Design the pin on which a helicopter drone's blade folds, and flaps a little in flight. Distances run along the pin from the middle of the fork.

- The fork's cheeks lie from 7.0 to 9.2 mm on each side. One is bored 4.0 mm, the other 3.0.
- The blade's holder runs between them on two lined bushes, 4.02 mm bore and 3 mm long, centred at 5.4 mm on each side. They want a hard, smooth surface.
- An M3 lock nut, 4 mm high, goes on the side of the small hole.

The blade pulls across the pin with up to 680 N at full speed. The pin must not turn in the fork, and tightening must not draw the cheeks together. Nothing may stand beyond 16 mm from the middle. Users replace it with a screwdriver and a spanner. It works in rain; 400 a year.

Tightening across the whole fork would pinch the blade, so this is a shoulder screw. Its 3.98 mm shank passes the 4 mm hole and seats on the inside of the far cheek. The nut clamps only that cheek, which also stops the screw from turning. The shank is 16.3 mm long, so the head stays 0.1 mm off its own cheek.

Each cheek takes 340 N. The weakest place is the M3 thread at the shoulder: 340 N at 1.1 mm bends its 2.39 mm core with about 280 MPa. That, and the wear under the bushes, call for 420 stainless, turned, hardened and then ground on the shank.

The M3 end is 7.2 mm long: 2.2 for the cheek, 4 for the nut and 1 to spare. The head is 6 mm across and 1.8 high, with a 1 mm driver slot. The ends lie 11.1 and 14.2 mm from the middle.

The part in CadQuery (millimetres):

```python
"""Hinge screw. Shoulder screw, M3, hardened and ground. The nut clamps one cheek against the shoulder, so that it can't turn, and the fork isn't pinched.
The origin lies under the head, with the thread pointing down; the middle of the fork is at z = -9.3."""

import cadquery as cq

FORK_W = 18.4
FORK_GAP = 14
FOLD_PIN = 4

HINGE_THREAD, CHEEK_T = 3, (FORK_W - FORK_GAP) / 2
DRIVER_SLOT = (1, 1)
HINGE_HEAD, HINGE_L, HINGE_SHANK, HEAD_PLAY = (6, 1.8), 23.5, FOLD_PIN - 0.02, 0.1
HINGE_SHOULDER = FORK_W - CHEEK_T + HEAD_PLAY

screw = (
    cq.Workplane("XY")
    # head
    .circle(HINGE_HEAD[0] / 2).extrude(HINGE_HEAD[1])
    .faces(">Z").edges().chamfer(0.3)
    # shank
    .faces("<Z").workplane()
    .circle(HINGE_SHANK / 2).extrude(HINGE_SHOULDER)
    .faces("<Z").edges().chamfer(0.1)
    # thread
    .faces("<Z").workplane()
    .circle(HINGE_THREAD / 2).extrude(HINGE_L - HINGE_SHOULDER)
    .faces("<Z").edges().chamfer(0.3)
    # driver slot
    .faces(">Z").workplane()
    .rect(HINGE_HEAD[0] + 1, DRIVER_SLOT[0]).cutBlind(-DRIVER_SLOT[1])
)

result = screw
```
